Our loader's control cabinet needs a door, 120 a year. The cabinet's front is 500 mm wide and 1,000 mm high, with a flat rim 20 mm wide. A hollow rubber seal, glued to the door, is squeezed to 20 mm between door and rim and pushes back with 50 N per metre.

Positions are from the middle of the width and the bottom edge, seen from the front with the hinges on the right:
- weld-on hinges at the right edge, from heights 120 and 820;
- two quarter-turn latches at (-205, 200) and (-205, 800), stop button at (60, 540), main switch at (-110, 330), all for 22.5 mm holes;
- touch panel at (0, 720): body 110 x 84 mm, four M4 screws on 124 x 98 mm;
- M5 earth stud at (60, 420).

The hall has oil mist and grinding dust. Fitters open the door with one hand.

The seal is what loads this door: about 2.9 m of it at 50 N/m is 145 N, or some 36 N at each hinge and latch. A flat 1.5 mm sheet a metre high would bow between them and let dust in. I bend all four edges back by 14 mm, which stiffens the DC01 sheet without a frame. The lips also shield the seal and stop 6 mm short of the cabinet's rim, so the door meets the rim only through the seal.

A 4 mm notch at each corner keeps the bends from running into each other.

Blank, holes and panel opening are laser-cut in one go, which suits a part with many cut-outs and a small yearly number. The opening is 112 x 86 mm, 1 mm larger than the panel's body all round, and its screw holes are 4.5 mm. The earth stud has a 5 mm hole to press into. Powder coating follows once the hinges are on.

The model, in OpenSCAD:

```openscad
// Cabinet door. The origin is in the middle of the sheet's back, 500 mm above the bottom edge; seen from the front, x runs right, y up and z toward the viewer.

$fn = 96;
eps = 0.01;

CAB_Y = 250;
CAB_H = 1000;
CAB_T = 1.5;
DOOR_LIP = 14;
LATCHES = [for (z = [200, 800]) [45 - CAB_Y, z]];
PANEL_HOLE = 22.5;
SCREEN_AT = [0, 720];
SCREEN_OPENING = [112, 86];
SCREEN_HOLES = [124, 98];
STOP_AT = [60, 540];
ISOLATOR_AT = [-110, 330];
EARTH_AT = [[-150, 150], [60, 420], [60, -60]];  // only the second is on the door; the others are elsewhere in the cabinet
CLEAR_M4 = 4.5;

function corners(size, centre = [0, 0]) =
    [for (a = [-1, 1], b = [-1, 1]) centre + [a * size[0] / 2, b * size[1] / 2]];

// A section from bottom to top, with its two upper corners rounded.
module outline(half, bottom, top, r) {
    hull() {
        translate([-half, bottom])
            square([2 * half, top - r - bottom]);
        for (side = [-1, 1])
            translate([side * (half - r), top - r])
                circle(r);
    }
}

// The section of a sheet t thick with a lip down each side and bends of inside radius r.
module folded(t, r, half) {
    difference() {
        outline(half, -DOOR_LIP, t, r + t);
        outline(half - t, -DOOR_LIP - eps, 0, r);
    }
}

// Holes through the sheet; points are measured from the bottom edge.
module bores(d, points) {
    for (p = points)
        translate([p[0], p[1] - CAB_H / 2, -eps])
            cylinder(d = d, h = CAB_T + 2 * eps);
}

difference() {
    union() {
        rotate([90, 0, 0])
            linear_extrude(height = 2 * (CAB_H / 2 - 2 * CAB_T - 1), center = true)
                folded(CAB_T, CAB_T, CAB_Y);
        rotate([90, 0, 90])
            linear_extrude(height = 2 * (CAB_Y - 2 * CAB_T - 1), center = true)
                folded(CAB_T, CAB_T, CAB_H / 2);
    }
    translate([SCREEN_AT[0], SCREEN_AT[1] - CAB_H / 2, -eps])
        linear_extrude(height = CAB_T + 2 * eps)
            square(SCREEN_OPENING, center = true);
    bores(PANEL_HOLE, concat([STOP_AT, ISOLATOR_AT], LATCHES));
    bores(CLEAR_M4, corners(SCREEN_HOLES, SCREEN_AT));
    bores(5, [EARTH_AT[1]]);
}
```
